Eight small fittings come up through a bioreactor's lid, and each needs a nut on top to pull it tight. That makes 2,400 a year.

The fittings have an M10 x 1 thread that starts below the lid's top face and ends 5 mm above it on the shortest ones. The hole in the lid is 11.3 mm across with two flats 10.2 apart, and your nut has to bridge it. Tightening torque is 3 N m, with an ordinary spanner. The closest ports are 24 mm apart. On two of them a second nut begins 6 mm above the lid.

The nuts are wiped with ethanol, washed with detergent and steamed at 121 °C on the lid.

The hole under the nut decides its width. At 13 mm across flats, the chamfered face still has a flat ring 12.6 mm across, which overlaps the 11.3 mm hole by 0.65 mm all round and by more at its flats. That is about 28 mm² for the 1,500 N that 3 N m produces, or some 54 MPa. A 12 mm hexagon would overlap by only 0.35 mm at the middle of its sides, even without a chamfer.

The height is 4 mm. It gives four turns of M10 x 1, ends within the shortest thread and leaves 2 mm below the second nut. Corners reach 7.5 mm from the axis, so neighbours 24 mm apart leave 9 mm for a spanner.

Both faces are chamfered, so the nut fits either way up. It is turned from 316L hexagon bar, tapped and electropolished.

The model, in build123d:

```python
"""Port nut."""

from build123d import *

STEM_THREAD = (10, 1)
NUT_AF, NUT_H, HEX_CHAMFER = 13, 4, (6.3, 7.7, 0.8)  # from this radius to that, so deep


def section(*points):
    """The half section through (radius, height) points."""
    with BuildSketch(Plane.XZ) as half:
        Polygon(*points, align=None)
    return half.sketch


def make_hexagon(height):
    inner, outer, deep = HEX_CHAMFER
    with BuildPart() as hexagon:
        with BuildSketch():
            RegularPolygon(NUT_AF / 2, 6, major_radius=False)
        extrude(amount=height)
        revolve(section((0, 0), (inner, 0), (outer, deep), (outer, height - deep), (inner, height), (0, height)), Axis.Z, mode=Mode.INTERSECT)
    return hexagon.part


with BuildPart() as nut:
    add(make_hexagon(NUT_H))
    Hole(STEM_THREAD[0] / 2)

result = nut.part
```
